This plate holds a stepper motor so that it can rock by under one degree and keep its pinion pressed into a rack, whose pitch line is 6.25 mm above the shaft. The motor weighs 0.28 kg, and its face is 42.3 mm square with a 22 mm pilot and M3 threads on a 31 mm square; seen from the shaft end, the plate turns on a bought bush, 10 mm outside and 12 mm long, 28 mm left of the shaft and 6.25 mm above it, which starts 10.3 mm behind the motor's face. A spring around a 6 mm shoulder screw pushes up with 14 N, 28 mm right of the shaft, 9.5 mm above it and 1.5 mm behind the face. The teeth see 60 N along the rack and 22 N away from it, and 2,000 plates are made yearly.

The pivot lies on the pitch line, so the 60 N driving force passes through it and cannot lift the pinion out. Only the 22 N separating force must be held. The spring acts 56 mm from the pivot and the pinion 28 mm, so 14 N becomes 28 N, or about 24 N after the weight of motor and plate.

I mill it from 6061-T6. Flange face, pilot hole and pivot bore are cut in one set-up, because they place the pinion against the rack. The plate is 40 mm square and 4 mm thick, with the motor screws countersunk flush.

The hub reaches back beside the motor to 10.3 mm, to take the whole bush, and leaves at least 1.4 mm of wall around it. The spring's ear is 3 mm thick and reaches back 7 mm. Both start 21.6 mm from the shaft, so they clear the motor by 0.45 mm. The ear's 6.6 mm hole lets it rock around the shoulder screw.

CAD program (OpenSCAD, mm):

```openscad
// Motor plate. A rocker: it turns with a bush on a sleeve, and a spring under its ear holds the pinion in the rack without backlash.

$fn = 96;
eps = 0.01;

M3_CLEAR = 3.4;
M3_SINK = 6.8;
SIDES = [-1, 1];
CORNER = 3.2;  // inside corners of the milled outline
MODULE = 0.5;
TEETH = 25;
PITCH_R = MODULE * TEETH / 2;
MOTOR_HOLES = 31;
MOTOR_PILOT = 22;
PLATE_T = 4;
PLATE_S = 40;
PLATE_R = 3;
PLATE_GAP = 43.2;
EAR_X = 28;
HUB_R = 6.5;
HUB_PLAY = 0.2;
PIVOT_SEAT = -10.5;
BUSH_D = 10;
EAR_UNDER = 9.5;
EAR_T = 3;
EAR_W = 11;
EAR_HOLE = 6.6;
SPRING_Z = -1.5;

PIVOT = [-EAR_X, PITCH_R];
HUB_BACK = PIVOT_SEAT + HUB_PLAY;
EAR_BACK = SPRING_Z - EAR_W / 2;
THROUGH = PLATE_T - HUB_BACK + 2 * eps;

// A rectangle between two pairs of edges.
module span(u0, u1, v0, v1, radius = 0) {
    translate([u0 + radius, v0 + radius])
        if (radius > 0)
            offset(r = radius)
                square([u1 - u0 - 2 * radius, v1 - v0 - 2 * radius]);
        else
            square([u1 - u0, v1 - v0]);
}

module motor_plate_outline() {
    half = PLATE_S / 2;
    offset(r = -CORNER) offset(delta = CORNER) {
        span(-half, half, -half, half, PLATE_R);
        span(-EAR_X - HUB_R, 0, PITCH_R - HUB_R, half, HUB_R);
        span(0, EAR_X + EAR_W / 2, EAR_UNDER, EAR_UNDER + EAR_T);
    }
}

// The plate seen along y, with what reaches back beside the motor:
// the hub on -x, the spring's ear on +x.
module motor_plate_side() {
    polygon([
        [-PLATE_S, HUB_BACK],
        [-PLATE_GAP / 2, HUB_BACK],
        [-PLATE_GAP / 2, 0],
        [PLATE_GAP / 2, 0],
        [PLATE_GAP / 2, EAR_BACK],
        [PLATE_S, EAR_BACK],
        [PLATE_S, PLATE_T],
        [-PLATE_S, PLATE_T]
    ]);
}

// A countersunk M3 hole, down from the plate's front.
module screw_hole() {
    sink = (M3_SINK - M3_CLEAR) / 2;
    translate([0, 0, -eps])
        cylinder(d = M3_CLEAR, h = PLATE_T + 2 * eps);
    translate([0, 0, PLATE_T - sink])
        cylinder(r1 = M3_CLEAR / 2, r2 = M3_SINK / 2 + eps, h = sink + eps);
}

difference() {
    intersection() {
        translate([0, 0, HUB_BACK - 1])
            linear_extrude(PLATE_T - HUB_BACK + 2)
                motor_plate_outline();
        rotate([90, 0, 0])
            linear_extrude(2 * PLATE_S, center = true)
                motor_plate_side();
    }

    translate([0, 0, HUB_BACK - eps])
        cylinder(r = MOTOR_PILOT / 2 + 0.1, h = THROUGH);

    for (a = SIDES, b = SIDES)
        translate([a * MOTOR_HOLES / 2, b * MOTOR_HOLES / 2, 0])
            screw_hole();

    translate([PIVOT[0], PIVOT[1], HUB_BACK - eps])
        cylinder(d = BUSH_D, h = THROUGH);

    translate([EAR_X, EAR_UNDER, SPRING_Z])
        rotate([90, 0, 0])
            cylinder(d = EAR_HOLE, h = 2 * (EAR_T + CORNER), center = true);
}
```
